A turning screw must push a rod in and out through a housing. The datum is the housing's outer end, on the bore's axis, with the rod retracted.

- Bore: 7 mm, running 27 mm inward, in anodised aluminium.
- Screw: M4 x 0.7 stainless, coming from inside; its tip stays 6 mm inside the datum.
- Stroke: 16 mm outward, ending at a positive stop.
- A fixed pin of 2.8 mm, 3.5 mm inside the datum, points up from below to 2.2 mm from the axis. It is there to prevent rotation.
- Outside, a socket with a 7 mm bore, 10 mm deep, starts at the datum. An M3 screw with a 2 mm dog point, 6 mm along it and square to the pin, holds the part; it comes from the right, seen from the socket toward the housing.
- Thrust: 150 N running, 220 N at a stall; screw torque about 0.1 N·m.
- 20 a year.

One piece can be nut, slide and key. It is turned from phosphor bronze, which runs against both the stainless screw and the housing. The outside is 6.97 mm, for 0.03 mm of play, and it is 37 mm long: 27 in the bore and 10 in the socket.

Only the first 6 mm are threaded. Beyond that a 4.3 mm bore clears the screw. At full stroke 11 mm remain in the housing and about 4.2 mm of full thread stay engaged. Six turns of 4.2 mm² carry a stall at 220/25 = 9 MPa.

The pin runs in a milled slot, 2.85 mm wide, cut through the wall. The slot's inner end meets the pin at 16 mm and so forms the stop. At the retracted end it is 0.5 mm longer than needed, so the socket meets the housing first. A 2.03 mm cross hole, 33 mm from the threaded end, takes the dog point.

The part in build123d (millimetres):

```python
"""Plunger. z = 0 is its threaded end and z runs outward; the housing's outer end lies at z = 27 when retracted; y is up.

BOSS_END (the housing's outer end) and the names in _Y are places along the bore, outward negative, with the rod 4 mm out.
"""

from build123d import *

X = Vector(1, 0, 0)
Z = Vector(0, 0, 1)
UP = (Align.CENTER, Align.CENTER, Align.MIN)
LEAD_IN = 0.3  # chamfer on bores and shaft ends
PLAY = 0.03  # running and slip fits
POINT = 0.3  # height of a drill's point, in diameters
DOG_D = 2  # point or journal of an M3 screw, ISO 4753 and DIN 927
SCREW_D = 4
BOSS_END = -20
PLUNGER_D, PLUNGER_PLAY, PLUNGER_Y = 7, 0.03, (-34, 3)
PLUNGER_THREAD, PLUNGER_BORE = 6, 4.3
KEY_Y = -16.5
KEY_D = 2.8
KEYWAY_W, KEYWAY_FLOOR = 2.85, 1.5
KNEE_SOCKET_Y, KNEE_SCREW_Y = (-47, -24), (-41, -30)
YAW_STROKE = 16
YAW_RANGE = (KNEE_SOCKET_Y[1] - BOSS_END, KNEE_SOCKET_Y[1] - BOSS_END + YAW_STROKE)


def place(origin, z_dir=Z, x_dir=None):
    return Location(Plane(origin=origin, z_dir=z_dir, x_dir=x_dir))


def hole(at, along, d, depth, lead=0, point=False):
    """A hole from a face, with a lead-in chamfer and the drill's point."""
    with Locations(place(at, along)):
        Cylinder(d / 2, depth, align=UP, mode=Mode.SUBTRACT)
        if lead:
            Cone(d / 2 + lead, d / 2, lead, align=UP, mode=Mode.SUBTRACT)
        if point:
            with Locations((0, 0, depth)):
                Cone(d / 2, 0, POINT * d, align=UP, mode=Mode.SUBTRACT)


def section(points):
    """Half the section of a round piece, from (diameter, z) corners."""
    with BuildSketch(Plane.XZ, mode=Mode.PRIVATE) as sketch:
        with BuildLine():
            Polyline([(d / 2, z) for d, z in points], close=True)
        make_face()
    return sketch.sketch


PLUNGER_L = PLUNGER_Y[1] - PLUNGER_Y[0]
KEYWAY_Z = (PLUNGER_Y[1] - KEY_Y - YAW_RANGE[1] + (KEYWAY_W - KEY_D) / 2, PLUNGER_Y[1] - KEY_Y - YAW_RANGE[0] + 0.5)
PLUNGER_HOLE_Z = PLUNGER_Y[1] - KNEE_SCREW_Y[1]

c, d = LEAD_IN, PLUNGER_D - PLUNGER_PLAY
with BuildPart() as part:
    revolve(section([(SCREW_D + 2 * c, 0), (d - 2 * c, 0), (d, c), (d, PLUNGER_L - c), (d - 2 * c, PLUNGER_L), (PLUNGER_BORE, PLUNGER_L),
                     (PLUNGER_BORE, PLUNGER_THREAD), (SCREW_D, PLUNGER_THREAD), (SCREW_D, c)]), Axis.Z)
    with BuildSketch(Plane.XZ.offset(KEYWAY_FLOOR)):
        SlotCenterPoint((0, sum(KEYWAY_Z) / 2), (0, KEYWAY_Z[0]), KEYWAY_W)
    extrude(amount=d / 2, mode=Mode.SUBTRACT)
    hole((d / 2, 0, PLUNGER_HOLE_Z), -X, DOG_D + PLAY, d / 2)

result = part.part
```
